Design the mount that hangs the right-hand gear motor under a small soccer robot's deck. It must also protect the line sensor when the robot pitches forward. Origin: the floor under the robot's middle; x right, y forward, z up.

- Above: two M3 spacers, 5.5 across flats, end at z 50.4, at (35, -5) and (30, 45). Screws enter from below.
- Gear motor: three threaded M3 feet end in the plane x 25, at (y, z) = (35, 34.5), (35, 15.5) and (9.25, 25). A 6.2 spigot projects 2 further inward at (35, 25). Rearward of y 0 the motor fills the space below z 39.
- Wheel: 50 mm, axle at y 35, z 25, middle at x 56. It bears 33.5 N when a hand leans on the robot's middle.
- Line sensor: its lowest forward points are (y, z) = (57.5, 9.7) and (60, 11.8). The mount must touch a ramp or the floor first, yet clear a 20 degree ramp.
- Indoors, on carpet. 2,000 a year, and no money for a press tool.

Without a press tool, 2,000 a year suits laser cutting and one bend. The sheet is 2 mm DC01 steel, zinc-plated, with an inside radius of 1.

An upright web lies against the motor's feet, with three 3.4 holes and a 6.4 hole for the spigot. A flange at its top turns outward to the spacers. Its ears stand clear of the bend by 2 mm reliefs.

The wheel bends the web by 33.5 × 32 = 1,070 N mm. At z 34.5 a 14 mm window and a screw hole leave 20.6 of its 37.7 mm, so the section is 20.6 × 2²/6 = 13.7 mm³ and the stress 78 MPa. The steel yields at 140 or more.

The web runs forward as a skid to y 66, with its underside at z 11 and its nose rounded by 4. A line from the tyre to that nose rises at 26 degrees; one to the sensor would rise at 32.

The part in FreeCAD (millimetres):

```python
"""Right bracket. Drawn where it sits under the chassis."""

import math
import FreeCAD as App
import Part
from FreeCAD import Vector

M3_HOLE = 3.2
INSERT_L = 4
SPACER_L = 8  # length of the hexagon, the height that it gives
LAMINATE = 1.6
DECK = 60  # top of the chassis
BELLY = DECK - LAMINATE
AXLE_Y = 35
TYRE_D = 50
AXLE_Z = TYRE_D / 2
MODULE = 0.5
PINION_TEETH, CLUSTER_TEETH, OUTPUT_TEETH = 12, 40, 39
STAGE = MODULE * (PINION_TEETH + CLUSTER_TEETH) / 2
LAST_STAGE = MODULE * (PINION_TEETH + OUTPUT_TEETH) / 2
LEVEL = 3.5
CASE_X = 30
CASE_H = 28
CASE_WALL = 1.6
CLUSTERS = [(-LAST_STAGE - (2 - k) * STAGE, CASE_WALL + 0.5 + k * LEVEL) for k in range(3)]  # gears between motor and axle, from the motor on: distance forward of the axle, and outward from CASE_X
CASE_FEET = [(0, 9.5), (0, -9.5), (CLUSTERS[1][0], 0)]
FOOT_H = INSERT_L + 1
PILOT_D = 6.4
BRACKET_SCREWS = [(35, -5), (30, 45)]
BRACKET_T, BRACKET_R, BRACKET_DROP, BRACKET_HOLE = 2, 1, SPACER_L, 3.4
BRACKET_X, BRACKET_TOP = CASE_X - FOOT_H, BELLY - BRACKET_DROP
BRACKET_REAR, BRACKET_FRONT, BRACKET_EDGE_X, BRACKET_EAR, BRACKET_RELIEF = 1.5, 39.2, 40, 9, 2
BRACKET_FOOT, SKID_Y, SKID_R, SKID_ROOT_Z = AXLE_Z - CASE_H / 2, 66, 4, 28
BRACKET_WINDOW, BRACKET_WINDOW_D = (21.5, 33), 14  # y and z


def about(centre, offsets):
    return [(centre[0] + dx, centre[1] + dy) for dx, dy in offsets]


def plate(points):
    """A flat plate on XY, as thick as the bracket."""
    outline = Part.makePolygon([Vector(x, y, 0) for x, y in points + points[:1]])
    return Part.Face(outline).extrude(Vector(0, 0, BRACKET_T))


def holes(shape, places, d):
    """Round holes through a flat plate."""
    return shape.cut([Part.makeCylinder(d / 2, BRACKET_T + 2, Vector(x, y, -1)) for x, y in places])


def corners(shape, points):
    """The upright edges of a flat plate at these points."""
    return [e for e in shape.Edges if any(math.dist((e.CenterOfMass.x, e.CenterOfMass.y), p) < 0.01 for p in points)]


def bracket_flange():
    """The flange from above, as far as the bend: a strip with an ear for each screw, clear of the bend."""
    root, ends = BRACKET_X + BRACKET_R, []
    for (x, y), end, way in zip(BRACKET_SCREWS, (BRACKET_REAR, BRACKET_FRONT), (-1, 1)):
        inner, tip, neck = x - BRACKET_EAR / 2, y + way * BRACKET_EAR / 2, end + way * BRACKET_RELIEF
        ends.append([(root, end), (root + 1, end), (root + 1, neck), (inner, neck), (inner, tip), (BRACKET_EDGE_X, tip)])
    flange = plate(ends[0] + ends[1][::-1])
    flange = flange.makeFillet(2.5, corners(flange, ends[0][4:] + ends[1][4:]))
    flange = flange.makeFillet(0.6, corners(flange, ends[0][1:4] + ends[1][1:4]))
    flange = holes(flange, BRACKET_SCREWS, M3_HOLE)
    return flange.translated(Vector(0, 0, BRACKET_TOP - BRACKET_T))


def bracket_web():
    """The web from the side (y, z), as far as the bend."""
    root = BRACKET_TOP - BRACKET_T - BRACKET_R
    points = [(BRACKET_REAR, root), (BRACKET_REAR, AXLE_Z - 5), (BRACKET_REAR + 20, BRACKET_FOOT), (SKID_Y, BRACKET_FOOT), (SKID_Y, BRACKET_FOOT + 2 * SKID_R),
              (BRACKET_FRONT, SKID_ROOT_Z), (BRACKET_FRONT, root)]
    web = plate(points)
    web = web.makeFillet(SKID_R, corners(web, points[1:-1]))
    web = holes(web, about((AXLE_Y, AXLE_Z), CASE_FEET), BRACKET_HOLE)
    web = holes(web, [(AXLE_Y, AXLE_Z)], PILOT_D)
    web = holes(web, [BRACKET_WINDOW], BRACKET_WINDOW_D)
    # x, y, z of the plate become y, z, x
    upright = App.Placement(Vector(BRACKET_X - BRACKET_T, 0, 0), App.Rotation(Vector(1, 1, 1), 120))
    return web.transformed(upright.toMatrix())


def bracket_bend():
    """The quarter turn from the top of the web to the flange."""
    root = BRACKET_TOP - BRACKET_T - BRACKET_R
    section = Part.makePlane(BRACKET_T, BRACKET_FRONT - BRACKET_REAR, Vector(BRACKET_X - BRACKET_T, BRACKET_REAR, root))
    return section.revolve(Vector(BRACKET_X + BRACKET_R, 0, root), Vector(0, 1, 0), 90)


result = bracket_flange().fuse([bracket_web(), bracket_bend()]).removeSplitter()
Part.show(result)
```
